The right arm of a reception robot holds one side of a touch display. Needed: the outboard half of its forearm and hand cover. Measure from the elbow axis along the forearm, and outward from the middle of the steel core.

- Core: 3 thick, 24 wide (a 36 mm disc at the elbow), running to 177 along, with an M3 thread at 90 on the centreline. At the elbow it turns up towards the shoulder, 104 degrees from the forearm.
- The upper arm's cover leaves a round opening of 56.8 for the elbow.
- The inboard half meets this one at the core's middle plane. A 2.9 mm screw comes through it at 203 along, 9 below the centreline.
- The display's front lower edge is at 205 along, 10 above the centreline. The display is 21 deep towards the elbow, leans 23 degrees that way from square, and reaches 15 outward.
- It should read as a hand holding the display. Staff grip it to set the arms.
- 1,000 a year.

The steel core carries the display, so this is a skin that has to look like a hand and survive being grabbed. Painted ABS, injection moulded with a 2.5 mm wall, gives the sculpted shape. Its edge stops 0.2 mm short of the middle plane, which is half the visible seam.

The elbow is a round knuckle of 28 mm radius, 0.4 mm inside the upper arm's opening. A window in its side lets the core through with 2 mm to spare at each edge.

One M3 screw fixes the cover to the core, at the bottom of an oblong pocket 18 × 7 mm with a 2.5 mm floor. A boss in the hand takes the screw from the inboard half, so no second head shows outside.

The hand is notched to the display's own corner with 0.6 mm clearance, so the fingers close round it. Shallow grooves, 0.6 mm deep, mark two finger lines and the cuff.

CAD program (CadQuery, mm):

```python
"""Forearm outer right."""

import math
import cadquery as cq

THIN = 2.5
SEAM = 0.4
DRAFT = 1.5
PLATE = 3
CLEAR = {3: 3.4, 4: 4.5, 5: 5.5, 6: 6.2}
PILOT, BOSS = 2.3, 6.4  # for 2.9 mm thread-forming screws
CUP_BORE, CUP_FLOOR = {3: 7, 4: 9}, 2.5  # sunk screw seats in the mouldings
SHOULDER_Y, SHOULDER_Z = 73, 885
ARM_X, UPPER_ARM, UPPER_ARM_SWING, FOREARM_RISE = 168, 245, 25, 11
ELBOW_R, ELBOW_SIDES = 28, (-22, 30)
FOREARM_ROWS = [(0, 21, -17, 26, 3.2), (18, 22.5, -18, 27, 3.2), (52, 26.5, -19, 28, 3.2),
                (110, 24, -18, 29, 3), (150, 22, -17, 29, 2.7),
                (156, 20.5, -15.5, 27.5, 2.6), (158, 18.5, -13.5, 25.5, 2.6)]
WRIST_ROWS = [(146, 17, -12, 24, 2.6), (176, 17, -12, 24, 2.6)]
HAND_ROWS = [(161, 18, -13, 25, 2.6), (165, 21, -16, 28, 2.7), (178, 23, -19, 31, 3.2), (197, 23, -21, 32, 3.2),
             (214, 20.5, -19, 28, 3), (225, 14.5, -13, 19, 2.6), (229, 6, -6, 9, 2.4)]
FINGER_LINES = (192, 204)
CUFF_LINE = 143
FOREARM_POCKET = 18
DISPLAY_FOOT, DISPLAY_LEAN = (0, -230, 712), 34
DISPLAY, DISPLAY_BEVEL = (366, 228, 21), 8


def turn(angle, length=1.0):
    """The two components of a length at an angle."""
    return length * math.cos(math.radians(angle)), length * math.sin(math.radians(angle))


def leaning(origin, lean):
    """The frame of a screen that leans back."""
    c, s = turn(lean)
    return cq.Plane(origin=origin, xDir=(-1, 0, 0), normal=(0, c, -s))


SCREEN = leaning(DISPLAY_FOOT, DISPLAY_LEAN)
DOWN_ARM = cq.Vector(0, *turn(270 - UPPER_ARM_SWING))
ALONG_FOREARM = cq.Vector(0, *turn(180 - FOREARM_RISE))
ELBOW = cq.Vector(ARM_X, SHOULDER_Y, SHOULDER_Z) + DOWN_ARM * UPPER_ARM
FOREARM = cq.Plane(origin=ELBOW, xDir=ALONG_FOREARM, normal=cq.Vector(1, 0, 0))
CORE_W = 24
FOREARM_CUPS = [(90, 0)]
HAND_SCREW = (203, 9)


def peg(at, d, length, draft):
    """A round pin upward from a point; with draft it widens on its way."""
    end = d / 2 + length * math.tan(math.radians(draft))
    return cq.Workplane(obj=cq.Solid.makeCone(d / 2, end, length, cq.Vector(*at)))


def slab(x=(-600, 600), y=(-600, 600), z=(-600, 1300)):
    """All that lies between the given limits."""
    return cq.Workplane("XY", origin=(x[0], y[0], z[0])).box(
        x[1] - x[0], y[1] - y[0], z[1] - z[0], centered=False)


def eased(rows, count):
    """Rows at even steps, on curves that pass through the given ones and never overshoot them."""
    steps = [math.hypot(b[0] - a[0], max(abs(v - u) for u, v in zip(a[1:5], b[1:5]))) for a, b in zip(rows, rows[1:])]
    rates = [[(v - u) / h for u, v in zip(a, b)] for a, b, h in zip(rows, rows[1:], steps)]
    inner = [[2 * p * q / (p + q) if p * q > 0 else 0 for p, q in zip(a, b)] for a, b in zip(rates, rates[1:])]
    slopes, out = [rates[0], *inner, rates[-1]], []
    for i in range(count):
        s, k = i * sum(steps) / (count - 1), 0
        while k < len(steps) - 1 and s > steps[k]:
            s, k = s - steps[k], k + 1
        t, h = s / steps[k], steps[k]
        out.append([(1 + 2 * t) * (1 - t) ** 2 * a + t * (1 - t) ** 2 * h * p + t * t * (3 - 2 * t) * b + t * t * (t - 1) * h * q
                    for a, b, p, q in zip(rows[k], rows[k + 1], slopes[k], slopes[k + 1])])
    return out


def stations(rows, inset, count):
    """Sections (x, y0, y1, z0, z1, ...) of the body that lies an even wall inside the rows."""
    fine = eased(rows, 800)
    first, last = rows[0][0] + inset, rows[-1][0] - inset
    kept = [r for r in fine if first - 1e-6 <= r[0] <= last + 1e-6]
    out = []
    for i in range(count):
        row = kept[round(i * (len(kept) - 1) / (count - 1))]
        x = {0: first, count - 1: last}.get(i, row[0])
        near = [(r, math.sqrt(inset**2 - (r[0] - x) ** 2)) for r in fine if abs(r[0] - x) < inset] or [(row, 0)]
        limits = [max(r[k] + e for r, e in near) if k % 2 else min(r[k] - e for r, e in near) for k in range(1, 5)]
        out.append((x, *limits, *row[5:]))
    return out


def oval(x, y0, y1, z0, z1, fullness):
    """A section across X, widest at z = 0 and drafted from there; fullness 2 is an ellipse, 5 nearly square."""
    k, middle, edges = (8 * 2 ** (-1 / fullness) - 4) / 3, (y0 + y1) / 2, []
    for quarter, (y, z) in enumerate([(y1, z1), (y0, z1), (y0, z0), (y1, z0)]):
        corner = y - math.copysign(z * math.tan(math.radians(DRAFT)), y - middle)
        poles = [cq.Vector(x, y, 0), cq.Vector(x, y + k * (corner - y), k * z),
                 cq.Vector(x, middle + k * (corner - middle), z), cq.Vector(x, middle, z)]
        edges.append(cq.Edge.makeBezier(poles[::-1] if quarter % 2 else poles))
    return cq.Wire.assembleEdges(edges)


def tablet(z, y0, y1, half, r):
    """A section across Z: a rectangle with rounded corners."""
    outline = cq.Sketch().rect(2 * half, y1 - y0).vertices().fillet(r)
    return outline.moved(cq.Location(cq.Vector(0, (y0 + y1) / 2, z)))


def limb(rows, inset, count=20):
    """A limb along X, with both ends drafted from z = 0."""
    full = [(x, -half, half, inner, outer, n) for x, half, inner, outer, n in rows]
    first, last, lean = rows[0][0] + inset + 0.1, rows[-1][0] - inset - 0.1, 40 * math.tan(math.radians(1))
    ends = (
        cq.Workplane("XZ")
        .polyline([(first, 0), (first + lean, -40), (last - lean, -40),
                   (last, 0), (last - lean, 40), (first + lean, 40)])
        .close()
        .extrude(40, both=True)
    )
    body = cq.Solid.makeLoft([oval(*r) for r in stations(full, inset, count)])
    return cq.Workplane(obj=body).intersect(ends)


def forearm_skin(inset):
    """Elbow knuckle, forearm, wrist and hand."""
    inner, outer, r = ELBOW_SIDES[0] + inset, ELBOW_SIDES[1] - inset, ELBOW_R - inset
    return (
        cq.Workplane("XZ")
        .polyline([(0, inner), (r - 0.6, inner), (r, 0), (r - 0.8, outer), (0, outer)])
        .close()
        .revolve(360, (0, 0, 0), (0, 1, 0))
        .edges("%CIRCLE and (<Z or >Z)")
        .fillet(7 - inset)
        .union(limb(FOREARM_ROWS, inset, 40))
        .union(limb(WRIST_ROWS, inset, 2))
        .union(limb(HAND_ROWS, inset, 24))
    )


def display_skin(inset):
    width, height, depth = DISPLAY
    side = depth - DISPLAY_BEVEL - 0.4 * inset
    rows = [(-abs(inset), inset, 10), (side, inset + 0.3, 10), (depth - inset, DISPLAY_BEVEL + 0.3 + 0.4 * inset, 13)]
    sections = [tablet(z, e, height - e, width / 2 - e, r - e) for z, e, r in rows]
    return cq.Workplane("XY").placeSketch(*sections).loft(ruled=True)


def display_notch():
    """The room that the display's corner takes in the left hand."""
    place = cq.Location(FOREARM).inverse * cq.Location(SCREEN)
    return cq.Workplane(obj=display_skin(-0.6).val().moved(place))


def elbow_window():
    window = slab(x=(10, 36), y=(-CORE_W / 2 - 2, CORE_W / 2 + 2), z=(-12.5, 3))
    return window.rotate((0, 0, 0), (0, 0, 1), FOREARM_RISE - UPPER_ARM_SWING - 90)


def forearm_pocket(more, floor):
    """The oblong screw seat in the outside of the forearm, grown all round, from a height over the core."""
    r, half = CUP_BORE[3] / 2 + more, FOREARM_POCKET / 2 + more
    z0, z1 = PLATE / 2 + floor, 45
    wider = (z1 - z0) * math.tan(math.radians(0.75))
    return (
        cq.Workplane("XY")
        .placeSketch(tablet(z0, -r, r, half, r - 0.2),
                     tablet(z1, -r - wider, r + wider, half + wider, r - 0.2 + wider))
        .loft(ruled=True)
        .translate((*FOREARM_CUPS[0], 0))
    )


def make_forearm_outer_left():
    within = forearm_skin(1)
    cover = forearm_skin(0).intersect(slab(z=(SEAM / 2, 100))).cut(forearm_skin(THIN))

    hand = limb(HAND_ROWS, 0.6, 24)
    for x in FINGER_LINES:
        cover = cover.cut(slab(x=(x - 0.6, x + 0.6), z=(24, 40)).cut(hand))
    cuff = slab(x=(CUFF_LINE - 0.6, CUFF_LINE + 0.6), z=(16, 40))
    cover = cover.cut(cuff.cut(limb(FOREARM_ROWS, 0.6, 40)))

    cover = cover.union(forearm_pocket(2, 0).intersect(within)).cut(forearm_pocket(0, CUP_FLOOR))
    cover = cover.cut(
        cq.Workplane("XY").pushPoints(FOREARM_CUPS).circle(CLEAR[3] / 2).extrude(PLATE + CUP_FLOOR))

    cover = cover.union(peg((*HAND_SCREW, 0), BOSS, 40, 0.75).intersect(within))
    cover = cover.cut(peg((*HAND_SCREW, 0), PILOT + 0.1, 25, -0.5))
    return cover.cut(display_notch()).cut(elbow_window())


result = make_forearm_outer_left().mirror("XZ")
```
